- Small anchor for cable bundles on a robot's castings. One robot has seven, so 7,000 are needed a year.
- It is held by a single M4 screw on a flat boss or the end of a post. Take the screw's axis as the datum.
- Two bundles, each up to 10 mm thick, run side by side over it, away from the screw. Their centres lie 7 mm to either side of the middle line.
- Each is strapped down on its own with a nylon cable tie up to 5 mm wide, about 20 mm from the screw. One bundle must be removable while the other stays tied.
- A tug on a bundle may reach 50 N.
- The place is dry; ties and cable jackets must not be cut by sharp edges.

Seven thousand small, flat pieces suit laser cutting from 2 mm DC01 sheet. Tumbling takes off the burrs that would cut a tie, and zinc plating keeps rust away.

The plate is 36 x 22 mm with 3 mm corners. A 4.5 mm hole sits 7 mm from one end for the M4 screw. Centred 20 mm from it is a slot 12 mm long and 6 mm wide, along the middle line.

The slot leaves a strip 8 mm wide on each side, centred under its bundle. A tie passes through the slot and round the strip's outer edge, so each bundle has a tie of its own. Both ties share the slot, one against each long edge, whose straight 6 mm takes a 5 mm tie.

A 50 N pull at 20 mm bends the plate at the screw hole, where 17.5 mm of width remain: 1,000 ÷ (17.5 x 2² ÷ 6) = 86 MPa, below the yield of soft sheet steel.

CAD program (CadQuery, mm):

```python
"""Tie plate."""

import cadquery as cq

CLEAR = {3: 3.4, 4: 4.5, 5: 5.5, 6: 6.6, 8: 9, 10: 11, 12: 13.5}

TIE_T = 2
TIE_REACH = 20

plate = (
    cq.Workplane("XY")
    .center(11, 0)
    .rect(29 + 7, 11 + 11)
    .extrude(TIE_T)
    .edges("|Z")
    .fillet(3)
)

screws = cq.Workplane("XY").circle(CLEAR[4] / 2).extrude(TIE_T)
slot = cq.Workplane("XY").center(TIE_REACH, 0).slot2D(6 + 6, 6).extrude(TIE_T)

result = plate.cut(screws).cut(slot)
```
